Idle hinge point for a satellite's solar panels and covers; it swings with the moving panel.

1. Datum: the hinge's axis. The panel's face lies 28 mm from it.
2. Two M6 screws enter the panel 38 and 60 mm along that face from the axis.
3. The pivot is a 10 mm shoulder screw in a flanged dry bush, 12 mm outside, with an 18 mm flange 1 mm thick. The shoulder gives 16 mm between the fixed lug and the screw's head.
4. A 6 mm spring pin in the fixed lug, 16.5 mm from the axis, rubs on this part through 180°. When the panel is open it must drop in on the side away from the panel, and lock it.
5. The hinge's motor may push against the locked pin with 25 N m.
6. Vacuum, no grease.
7. Ten a year.

A small part with a hard pin pressing into it wants a strong alloy, so it is aluminium 7075-T6. The outline is cut by laser from 12 mm plate, and the two cross bores are reamed. With the bush's flange, 12 mm leaves 3 mm of the shoulder's 16 mm free.

The pin's track sets the hub. Its outer edge runs at 19.5 mm, so a full disc of 24 mm radius keeps it on metal through the whole swing. Between the 12 mm bush bore and the 6 mm latch hole, 7.5 mm of wall remains.

At 25 N m the pin pushes with 25 / 0.0165 = 1.5 kN, which 7075 bears easily.

Rubbing is another matter. In vacuum without grease a hard pin galls bare aluminium and may then fail to drop in. So the lug is hard anodised, 0.05 mm thick, and the pin's track then gets a bonded dry film of molybdenum disulphide, on both faces, as the lug serves either hand. Both reamed bores are masked: half of the anodised layer grows outward, and would narrow them by 0.05 mm.

The foot is 12 mm thick and runs out to 70 mm on one side only. That puts both screws beside the hub, where a key reaches them from below.

CAD program (build123d, mm):

```python
"""Bush lug."""
# Hard anodised 0.05 mm, both reamed bores masked; then a bonded MoS2 dry film on the latch pin's track, on both faces.

from collections import namedtuple
from build123d import *

CLEAR = {3: 3.4, 4: 4.5, 5: 5.5, 6: 6.6, 8: 9, 10: 11}
PIN_D = 10
LUG_T, LUG_R, LUG_H, LUG_L, LUG_FOOT, LUG_BOLTS = 12, 24, 28, 70, 12, (38, 60)
Latch = namedtuple("Latch", "r pin thread plate travel")
FOLD_LATCH = Latch(16.5, 6, 10, LUG_T, 8)
DOWN = (Align.CENTER, Align.CENTER, Align.MAX)
FROM_Y = Rot(90, 0, 0)


def drill(d, places, depth=None):
    """Holes in the piece being built: right through, or from each place down its z."""
    with Locations(*places):
        if depth:
            Cylinder(d / 2, depth, align=DOWN, mode=Mode.SUBTRACT)
        else:
            Hole(d / 2)


def outline(points, plane=Plane.XY):
    """A face through corners (u, v), or (u, v, radius) where they are rounded."""
    with BuildSketch(plane) as sketch:
        Polygon(*[p[:2] for p in points], align=None)
        for u, v, radius in (p for p in points if len(p) == 3):
            fillet(sketch.vertices().sort_by_distance((u, v, 0))[0], radius)
    return sketch.sketch


LUG_SCREWS = [Pos(x, LUG_H - LUG_FOOT) * FROM_Y for x in LUG_BOLTS]
LUG_LATCH = Pos(0, -FOLD_LATCH.r)


def lug():
    Cylinder(LUG_R, LUG_T)
    extrude(outline([(0, 0), (21, -11), (29, LUG_H - LUG_FOOT, 4), (LUG_L, LUG_H - LUG_FOOT), (LUG_L, LUG_H), (6, LUG_H), (-10, 21.5)]), LUG_T / 2, both=True)
    drill(CLEAR[6], LUG_SCREWS, LUG_FOOT)


with BuildPart() as part:
    lug()
    Hole(PIN_D / 2 + 1)
    drill(FOLD_LATCH.pin, [LUG_LATCH])

result = part.part
```
